A six-legged toy beetle of 25 g walks on crank-driven legs. This is the middle one on the left, 100,000 a year. Datum: the crank's axis at mid-height of the leg's channel, which rises outward by 12°.

- Driven by a 1.8 mm crank pin, 2.25 mm long, on a circle of 2.2 mm radius, at 500 rpm and in sprints at 1,500.
- Guided by a fixed 1 mm pin, parallel to the crank, 6.26 mm outward.
- The channel is 2.42 mm high. The body's wall ends 8.5 mm outward, with a window 6.8 mm long.
- The floor is 15.7 mm below the datum.
- The bug rights itself by shaking on its legs when overturned. This leg must then reach the floor first, past a crest 15.8 mm above the datum.
- Stay within 36 mm outward and 29.3 mm above the datum, as the bug may stand 45 mm high.
- A foot may be pushed with 1 N, and the bug falls 0.85 m. No sharp points.

Falls land on the legs, so I choose polycarbonate and mould each leg in one piece.

The arm is 2.3 mm thick, which leaves 0.12 mm in the channel. Its eye has a 1.92 mm bore. The slot is 1.12 mm wide with 4.6 mm between its end centres: the crank moves the leg 4.4 mm along the guide pin, and 0.1 mm is spare at each end. With 1 N fore and aft at the foot, bending beside the slot stays under 5 MPa (20.5 N mm over 4.5 mm³); the twist from the foot's drop comes on top.

Outside the window a strut climbs to the knee, clear of the wall when the crank is innermost. The foot lies 24.6 mm out from the eye and 20.55 mm below the arm, which the tilt turns into just enough to reach the floor. The spike rises 22.1 mm above the arm, to about 28 mm over the datum, so it meets the floor well before the crest. Both tips end blunt, at least 1 mm across. A small barb on the blade's inner edge ends about 0.8 mm across.

CAD program (build123d, mm):

```python
"""Left middle leg.

The origin is the eye's axis at mid-thickness of the arm, 2.2 mm off the crank's axis.
x runs outward along the arm, y toward the tail and z square to the arm, so z leans 12 degrees from upright in the bug.
"""

from math import sqrt
from build123d import *

PLAY = 0.12  # of the eye on the crank pin, and of the slot on the guide pin
LEG_PITCH = 14.2
GUIDE_U = {"front": 15.3, "middle": 15.8, "rear": 15.3}
MODULE = 0.4
CRANK_TEETH = 24
PINION_TEETH = 16
WORM_MODULE = 0.5
WHEEL_TEETH = 17
WORM_R = 1.6
WHEEL_R = WORM_MODULE * WHEEL_TEETH / 2
WHEEL_U = WORM_R + WHEEL_R
CRANK_U = WHEEL_U + sqrt((MODULE * (CRANK_TEETH + PINION_TEETH) / 2) ** 2 - (LEG_PITCH / 2) ** 2)
THROW, CRANK_PIN_D = 2.2, 1.8
GUIDE_D = 1
ARM = 2.3
ARM_WIDTH, ARM_LENGTH, GUIDE_SLOT = 3.5, 12.4, GUIDE_D + PLAY
EYE_R, EYE_BORE = 1.95, CRANK_PIN_D + PLAY
RAKE_FROM = -1.3
MIDDLE_LEG = dict(
    station="middle", foot=(-20.55, 24.6), rake=0.2, lean=0, knuckle=(23.2, 5.6, 1.5),
    blade=[(-14, 22.9, 25.2, 2.8), (-8, 22.1, 25.3, 3.6), (-2, 21.5, 25.2, 3.9), (2.6, 21.3, 24.8, 3.5)],
    knee=[(1.6, 21.1, 25.2, 3.9), (3.2, 19.3, 25.1, 4.1), (4.4, 18.2, 24.6, 4.1), (6.6, 18.6, 23.6, 4.1), (7.3, 19.6, 23.5, 3.9)],
    spike=[(6, 19.4, 23, 3.7), (12.4, 21.8, 24.7, 3.5), (18.4, 24.8, 26.8, 2.6), (21.6, 26.7, 28.3, 2), (22.1, 27.2, 28.2, 1.5)],
    barb=[(-11.6, 22.7, 23.4, 0.8), (-9, 21.1, 23.2, 1.5), (-8.3, 20.6, 21.4, 0.9)],
    strut=[(11, -1.05), (12.3, -1.05), (18.4, 3.2), (20.4, 3.4), (20.4, 6.4), (18.3, 6.7), (11.6, 1.05), (11, 1.05)])


def whole(half):
    """A symmetric outline from its left half."""
    return [*half, *((-x, y) for x, y in reversed(half))]


def lofted(sections, ruled=True):
    """A solid through (plane, corners) sections."""
    with BuildPart() as solid:
        for plane, corners in sections:
            with BuildSketch(plane):
                Polygon(*corners, align=None)
        loft(ruled=ruled)
    return solid.part


def slab(plane, corners, amount, both=False):
    with BuildPart() as solid:
        with BuildSketch(plane):
            Polygon(*corners, align=None)
        extrude(amount=amount, both=both, dir=plane.z_dir)
    return solid.part


def rake(leg, w):
    """How far the leg's middle lies behind its arm at the height w."""
    return leg["rake"] * max(0, RAKE_FROM - w) + leg["lean"] * max(0, w - 2)


def bevelled(leg, rows, ruled=False):
    """A loft through level, eight-sided sections."""
    sections = []
    for w, inner, outer, width in rows:
        u, v, a, b = (inner + outer) / 2, rake(leg, w), (outer - inner) / 2, width / 2
        sections.append((Plane.XY.offset(w), [(u + p * a, v + q * b) for p, q in whole([(0.45, -1), (1, -0.45), (1, 0.45), (0.45, 1)])]))
    return lofted(sections, ruled)


def leg_holes(leg, grow=0):
    with BuildSketch() as holes:
        Circle(EYE_BORE / 2 + grow)
        with Locations((GUIDE_U[leg["station"]] - CRANK_U, 0)):
            SlotCenterToCenter(2 * THROW + 0.2, GUIDE_SLOT + 2 * grow)
    return holes.sketch


leg = MIDDLE_LEG
side = 1

w, u = leg["foot"]
(low, inner, outer, width), (high, _, _, thick) = leg["blade"][0], leg["knee"][0]
flute = [(low + 1, (inner + outer) / 2 - 0.2, (inner + outer) / 2 + 0.2, width), (high + 0.5, sum(leg["knee"][0][1:3]) / 2 - 0.6, sum(leg["knee"][0][1:3]) / 2 + 0.6, thick + 0.5)]
with BuildPart() as part:
    with BuildSketch():
        Circle(EYE_R)
        with Locations((ARM_LENGTH / 2 - ARM_WIDTH / 4, 0)):
            SlotOverall(ARM_LENGTH + ARM_WIDTH / 2, ARM_WIDTH)
    extrude(amount=ARM / 2, both=True)
    extrude(leg_holes(leg), amount=ARM, both=True, mode=Mode.SUBTRACT)
    chamfer([e for hole in part.faces().sort_by(Axis.Z)[0].inner_wires() for e in hole.edges()], 0.2)
    if "strut" in leg:
        add(slab(Plane.XZ, leg["strut"], ARM_WIDTH / 2 - 0.1, both=True))
    add(bevelled(leg, leg["knee"], ruled=True))
    add(bevelled(leg, [(w, u - 0.5, u + 0.5, 1.4), (w + 0.6, u - 0.85, u + 0.8, 2), *leg["blade"]], ruled=True))
    add(bevelled(leg, leg["spike"][:-1]))
    add(bevelled(leg, leg["spike"][-2:], ruled=True))
    add(bevelled(leg, leg["barb"], ruled=True))
    add(bevelled(leg, flute, ruled=True))
    with Locations((leg["knuckle"][0], 0, leg["knuckle"][1])):
        Sphere(leg["knuckle"][2], rotation=(90, 0, 0))
    if side < 0:
        mirror(about=Plane.YZ, mode=Mode.REPLACE)

result = part.part
```
